This cross wall ties together the two side plates and four long rails of a flooded underwater vehicle, and fixes the plates lengthwise. Heights are from the plates' lower edge and widths from the centreline. The plates are of HDPE, 390 mm high and 30 mm thick, with inner faces at ±295; each has two slots 33 x 88 mm at heights 100 and 290, and M8 screws at 35, 195 and 355. The 30 mm square rails run through at ±122, height 340, and ±95, height 15; an M8 screw comes up through each lower rail. A probe's two M6 screws pass at 256 to port, heights 150 and 250. Cables and water must pass between the bays. Lifting pulls each upper rail up with at most 2,550 N. It works in sea water and down to -20 °C; one is needed a year.

The wall shares its cold shrinkage with the side plates if it is of the same plastic, so I rout it from 30 mm HDPE, which needs no corrosion protection. Three M8 screws a side hold the plates. Two tabs a side, 76 mm high, reach through the plates' slots with play, and catch the plates if the screws let go.

The upper rails pass through 31 mm square holes. At the corner reliefs 32.8 mm of plastic remains above each rail, and 2,550 N over two such sections of 30 mm thickness makes 1.3 MPa of shear. The wall stands directly on the lower rails, and their screws thread up into the wall, in line with the webs between the openings.

Three openings 248 mm high let cables and water through: 130 mm wide in the middle and 125 mm at each side. Webs of 45 mm between them join the wall's top to its foot. The 11 mm reliefs let a round cutter make corners that accept square rails and tabs.

The part in CadQuery (millimetres):

```python
"""Middle bulkhead. x runs to starboard from the centreline, y up and z aft; the side plates' lower edge is at y = 10."""

import math
import cadquery as cq

WIDTH = 650
TOP = 400
BOTTOM = 10
PLATE = 30
MID, NOSE_R = (TOP + BOTTOM) / 2, (TOP - BOTTOM) / 2
INNER = WIDTH / 2 - PLATE
BULKHEAD_BOLTS = (-160, 0, 160)
TAB_UP = 95
TAB_HIGH = 76
BULKHEAD_WINDOW_Z, SIDE_WINDOW_Y, MID_WINDOW_W, WINDOW_R = (70, 318), (110, 235), 130, 20
RELIEF_D = 11  # corner reliefs for square tabs and rails
SMALL_HEAD_SINK = 7
WASHER_T = 1.6
WASHERS = {4: (4.3, 9, 0.8), 6: (6.4, 12, WASHER_T), 8: (8.4, 16, WASHER_T), 10: (10.5, 20, 2)}
RAIL_30 = (30, 8.2, 2.5, 8.25, 5, 8.5, 4.75, 6.8)
RAIL = RAIL_30[0]
UPPER_RAIL, LOWER_RAIL = (122, 350), (95, BOTTOM + RAIL / 2)
LOWER_RAIL_TOP = LOWER_RAIL[1] + RAIL / 2
CTD_AT = (672, -256)
CTD_TIES = (160, 260)
PITCH = {3: 0.5, 4: 0.7, 5: 0.8, 6: 1, 8: 1.25, 10: 1.5, 12: 1.75, 16: 2, 20: 2.5}
TAP_DRILL = {3: 2.5, 4: 3.3, 5: 4.2, 6: 5, 8: 6.8, 10: 8.5, 12: 10.2, 20: 17.5}
CLEAR = {3: 3.4, 4: 4.5, 5: 5.5, 6: 6.6, 8: 9, 10: 10.5, 16: 16.5}
SIDES = (-1, 1)


def corners(w, h, x=0, y=0):
    return [(x + a * w / 2, y + b * h / 2) for a in SIDES for b in SIDES]


def tapped(body, plane, points, d, screw_in):
    """Blind threads for screws that go screw_in deep."""
    thread = math.ceil(screw_in + 1.5 * PITCH[d])
    return (
        body.copyWorkplane(cq.Workplane(plane))
        .pushPoints(points)
        .cboreHole(TAP_DRILL[d], d, thread, thread + math.ceil(2 * PITCH[d]))
    )


def for_washers(body, plane, points, d, sink):
    """Counterbores in plastic, where a washer lies under the head."""
    return (
        body.copyWorkplane(cq.Workplane(plane))
        .pushPoints(points)
        .cboreHole(CLEAR[d], WASHERS[d][1] + 1, sink + WASHER_T)
    )


def outline():
    """The wall with two tabs a side and a round relief at each tab's root."""
    wire = cq.Workplane("XY").moveTo(-INNER, MID - NOSE_R)
    # up the starboard side, then down the port side
    for s in (1, -1):
        wire = wire.lineTo(s * INNER, MID - s * NOSE_R)
        for tab in (-TAB_UP, TAB_UP):
            low, high = tab - TAB_HIGH / 2, tab + TAB_HIGH / 2
            wire = (
                wire.lineTo(s * INNER, MID + s * (low - RELIEF_D))
                .threePointArc(
                    (s * (INNER - RELIEF_D / 2), MID + s * (low - RELIEF_D / 2)),
                    (s * INNER, MID + s * low),
                )
                .lineTo(s * WIDTH / 2, MID + s * low)
                .lineTo(s * WIDTH / 2, MID + s * high)
                .lineTo(s * INNER, MID + s * high)
                .threePointArc(
                    (s * (INNER - RELIEF_D / 2), MID + s * (high + RELIEF_D / 2)),
                    (s * INNER, MID + s * (high + RELIEF_D)),
                )
            )
        wire = wire.lineTo(s * INNER, MID + s * NOSE_R)
        if s < 0:
            return wire.close()


def windows(points, w, h):
    return cq.Workplane("XY").pushPoints(points).box(w, h, PLATE).edges("|Z").fillet(WINDOW_R)


def make_middle_bulkhead():
    rails = [(s * y, z) for s in SIDES for y, z in (UPPER_RAIL, LOWER_RAIL)]
    window_z, window_h = sum(BULKHEAD_WINDOW_Z) / 2, BULKHEAD_WINDOW_Z[1] - BULKHEAD_WINDOW_Z[0]
    relief = RELIEF_D * 0.6

    wall = outline().extrude(PLATE / 2, both=True)
    wall = wall.cut(
        windows([(s * sum(SIDE_WINDOW_Y) / 2, window_z) for s in SIDES], SIDE_WINDOW_Y[1] - SIDE_WINDOW_Y[0], window_h)
    )
    wall = wall.cut(windows([(0, window_z)], MID_WINDOW_W, window_h))

    wall = wall.cut(
        cq.Workplane("XY")
        .pushPoints([(y, z - 0.5 * (z == LOWER_RAIL[1])) for y, z in rails])  # it stands on the lower rails
        .box(RAIL + 1, RAIL + 1, PLATE)
    )
    wall = wall.cut(
        cq.Workplane("XY")
        .pushPoints([p for rail in rails for p in corners(RAIL - relief, RAIL - relief, *rail) if p[1] > LOWER_RAIL[1]])
        .cylinder(PLATE, RELIEF_D / 2)
    )

    for s in SIDES:
        side = cq.Plane(origin=(s * INNER, MID, 0), xDir=(0, 1, 0), normal=(s, 0, 0))
        wall = tapped(wall, side, [(v, 0) for v in BULKHEAD_BOLTS], 8, 19)

    aft = cq.Plane(origin=(0, 0, PLATE / 2), xDir=(1, 0, 0), normal=(0, 0, 1))
    wall = for_washers(wall, aft, [(CTD_AT[1], z) for z in CTD_TIES], 6, SMALL_HEAD_SINK)

    on_rails = cq.Plane(origin=(0, LOWER_RAIL_TOP, 0), xDir=(1, 0, 0), normal=(0, -1, 0))
    return tapped(wall, on_rails, [(s * LOWER_RAIL[0], 0) for s in SIDES], 8, 19)


result = make_middle_bulkhead()
```
